On the output shaft of a 12 mm gearmotor, this gear drives an idler in a small wearable drive. The shaft is 3 mm with a flat 1.0 mm from its axis, and 4.7 mm of that flat stand free. The idler has 21 teeth of module 0.5, 20 degrees, unshifted and 5 mm wide; its axis is 8.45 mm away. It must turn at 5.1 rpm when the motor turns at 9. Peak torque is 0.56 N m, in both directions, a few minutes a week, without oil. Yearly quantity: 3,000.

The speeds ask for 21 × 5.1 / 9 = 12 teeth. Unshifted, 12 and 21 teeth would stand 8.25 mm apart, and 12 teeth would be undercut. A profile shift of 0.4 module cures both: it adds 0.2 mm to the centre distance, and 12 teeth need a shift of only about 0.3 to escape undercut.

The tooth force is 0.56 N m / 3 mm = 187 N, dry, on teeth of module 0.5. That calls for stainless 420, turned, hobbed and hardened. The gear is 4.5 mm wide, to stay within the free length of the flat.

The bore is D-shaped, so the flat carries the torque. It leaves 0.04 mm all round for a bond, which takes up the play when the motor reverses. About 1 mm of steel remains between bore and tooth root.

The model, in FreeCAD:

```python
"""Pinion."""

import math
import FreeCAD as App
import Part
from FreeCAD import Vector

GEAR_MODULE = 0.5
PINION_TEETH = 12
PINION_SHIFT = 0.4
BACKLASH = 0.05
PINION_W, BOND = 4.5, 0.04  # keyed by the flat and bonded
SHAFT_D = 3
SHAFT_FLAT = 1
Z = Vector(0, 0, 1)


def polar(r, angle):
    return Vector(r * math.cos(math.radians(angle)), r * math.sin(math.radians(angle)), 0)


def tooth_gaps(teeth, shift=0):
    """The gaps of an involute spur gear of 20 degrees; a tooth stands on +x."""
    pitch, angle = GEAR_MODULE * teeth / 2, math.radians(20)
    base, root, out = pitch * math.cos(angle), pitch + (shift - 1.25) * GEAR_MODULE, pitch + (shift + 1.1) * GEAR_MODULE
    involute = lambda a: math.tan(a) - a
    half = lambda r: math.degrees((math.pi / 2 - 2 * shift * math.tan(angle)) / teeth + BACKLASH / 2 / pitch - involute(angle) + involute(math.acos(min(base / r, 1))))
    edges = Part.makePolygon([polar(base, half(base)), polar(root, half(base)), polar(root, -half(base)), polar(base, -half(base))]).Edges
    edges.append(Part.Arc(*[polar(r, -half(r)) for r in (base, pitch, out)]).toShape())
    edges.append(Part.Arc(polar(out, -half(out)), Vector(out, 0, 0), polar(out, half(out))).toShape())
    edges.append(Part.Arc(*[polar(r, half(r)) for r in (out, pitch, base)]).toShape())
    gap = Part.Face(Part.Wire(edges))
    return [gap.rotated(Vector(), Z, (180 + 360 * i) / teeth) for i in range(teeth)]


bore = Part.makeCylinder(SHAFT_D / 2 + BOND, PINION_W)
bore = bore.cut(Part.makeBox(SHAFT_D, SHAFT_D, PINION_W, Vector(SHAFT_FLAT + BOND, -SHAFT_D / 2, 0)))

# the seam of the blank lies in a tooth gap
pinion = Part.makeCylinder(GEAR_MODULE * (PINION_TEETH / 2 + 1 + PINION_SHIFT), PINION_W)
pinion = pinion.rotated(Vector(), Z, 180 / PINION_TEETH)
pinion = pinion.cut(bore)
pinion = pinion.cut([gap.extrude(Z * PINION_W) for gap in tooth_gaps(PINION_TEETH, PINION_SHIFT)])

result = pinion
Part.show(result)
```
